The top of a field robot's mast must carry a satellite antenna between two cameras that look forward and back. The mast is a 38.1 mm square tube. Take as datum the middle of one side face, 42 mm below the tube's end; a plug adds 3 mm to that end. A clamp holds the part here with two M8 bolts, 35 mm fore and aft. The instruments need a level surface 64 mm above the datum. The antenna's post stands on an M8 bolt 26 mm in from the face, over the tube. The cameras, each 111 mm wide and 31 mm deep, stand on M6 screws in line with it, 68 mm forward and 130 mm rearward. All screws come from below. A branch or a hand may pull a camera with 100 N. Forty a year, exposed to all weather.

I fold one piece of 5 mm S235: an upright web against the mast, and a platform bent over the top of the tube. A single bend keeps the antenna and both cameras on one flat face, so they stay level with each other. The part is laser-cut and powder coated.

The web is 102 mm wide for the clamp's two bolts. Only this width is bent; the platform then reaches out past it, fore and aft, as two arms. It is 234 mm long in all, 18 mm beyond each camera screw.

The rear arm is the longer. A pull of 100 N at its camera, 79 mm from the bent part, gives 7.9 N m. On a section 42 by 5 mm that is 45 MPa.

The platform's underside lies 14 mm above the plug, so the antenna's bolt head, 5.3 mm high, fits between them. The holes are 9 mm for the antenna and 6.6 mm for the cameras.

CAD program (build123d, mm):

```python
"""Mast head. The origin is the datum on the mast's side face: x points rearward, y up and z away from the mast. HEAD_CLAMP_Z (the datum) and PLATFORM_Z (the platform's underside) are heights above the ground."""

from math import acos, sin, tan
from build123d import *

PLATE = 5
PLATE_R = 5
CLEAR = {3: 3.4, 4: 4.5, 5: 5.5, 6: 6.6, 8: 9, 10: 11, 12: 13.5, 16: 16.3}
CLAMP_WIDTH = 102
CLAMP_PITCH = 70
SHORT_CLAMP_HOLES = [(0, j * CLAMP_PITCH / 2) for j in (-1, 1)]
HEAD_CLAMP_Z, PLATFORM_Z, CAMERA_Y, PLATFORM_IN = 2186, 2245, (-68, 130), 26


def rounded(*corners):
    """A face from corners (x, y), or (x, y, radius) where they are rounded."""
    runs = []
    for k, corner in enumerate(corners):
        here, before, after = (Vector(*corners[(k + i) % len(corners)][:2]) for i in (0, -1, 1))
        if len(corner) == 2:
            runs.append([here])
            continue
        a, b = (before - here).normalized(), (after - here).normalized()
        half = acos(a.dot(b)) / 2
        run = corner[2] / tan(half)
        runs.append([here + a * run, here + (a + b).normalized() * corner[2] * (1 / sin(half) - 1), here + b * run])
    edges = []
    for run, following in zip(runs, runs[1:] + runs[:1]):
        if len(run) == 3:
            edges.append(Edge.make_three_point_arc(*run))
        if (run[-1] - following[0]).length > 1e-6:
            edges.append(Edge.make_line(run[-1], following[0]))
    return Face(Wire(edges))


def both_sides(*corners):
    """A face that is symmetric about its y axis, from the corners of its right half."""
    return rounded(*corners, *[(-c[0], *c[1:]) for c in reversed(corners)])


def bend(plane, a, b, angle, t=PLATE, r=PLATE_R):
    """Adds a bend to the sheet on plane, which lies left of the edge a-b. Gives the plane of the next leg: x along the edge from its middle, y away from it."""
    a, b = plane.from_local_coords(a), plane.from_local_coords(b)
    edge = Plane((a + b) / 2, x_dir=a - b, z_dir=plane.z_dir)
    centre = r + t if angle > 0 else -r
    cut_edge = Face.make_rect((a - b).length, t, Plane(edge.origin + edge.z_dir * t / 2, x_dir=edge.x_dir, z_dir=edge.y_dir))
    revolve(cut_edge, Axis(edge.origin + edge.z_dir * centre, edge.x_dir if angle > 0 else -edge.x_dir), abs(angle))
    return Plane(edge.location * Pos(0, 0, centre) * Rot(angle, 0, 0) * Pos(0, 0, -centre))


CUT = Mode.SUBTRACT

half, top = CLAMP_WIDTH / 2, PLATFORM_Z - PLATE_R - HEAD_CLAMP_Z
front, rear, inner, outer = CAMERA_Y[0] - 18, CAMERA_Y[1] + 18, 6, 48
with BuildPart() as head:
    with BuildSketch():
        add(both_sides((half, -20, 12), (half, top)))
        with Locations(*[(y, x) for x, y in SHORT_CLAMP_HOLES]):
            Circle(CLEAR[8] / 2, mode=CUT)
    extrude(amount=PLATE)
    platform = bend(Plane.XY, (half, top), (-half, top), -90)
    with BuildSketch(platform):
        add(rounded((-half, 0), (half, 0), (half, inner, 2), (rear, inner, 6), (rear, outer - 10, 6), (half, outer, 20), (front, outer, 8), (front, inner, 6), (-half, inner, 2)))
        with Locations((0, PLATFORM_IN - PLATE_R)):
            Circle(CLEAR[8] / 2, mode=CUT)
        with Locations(*[(y, PLATFORM_IN - PLATE_R) for y in CAMERA_Y]):
            Circle(CLEAR[6] / 2, mode=CUT)
    extrude(amount=PLATE)

result = head.part
```
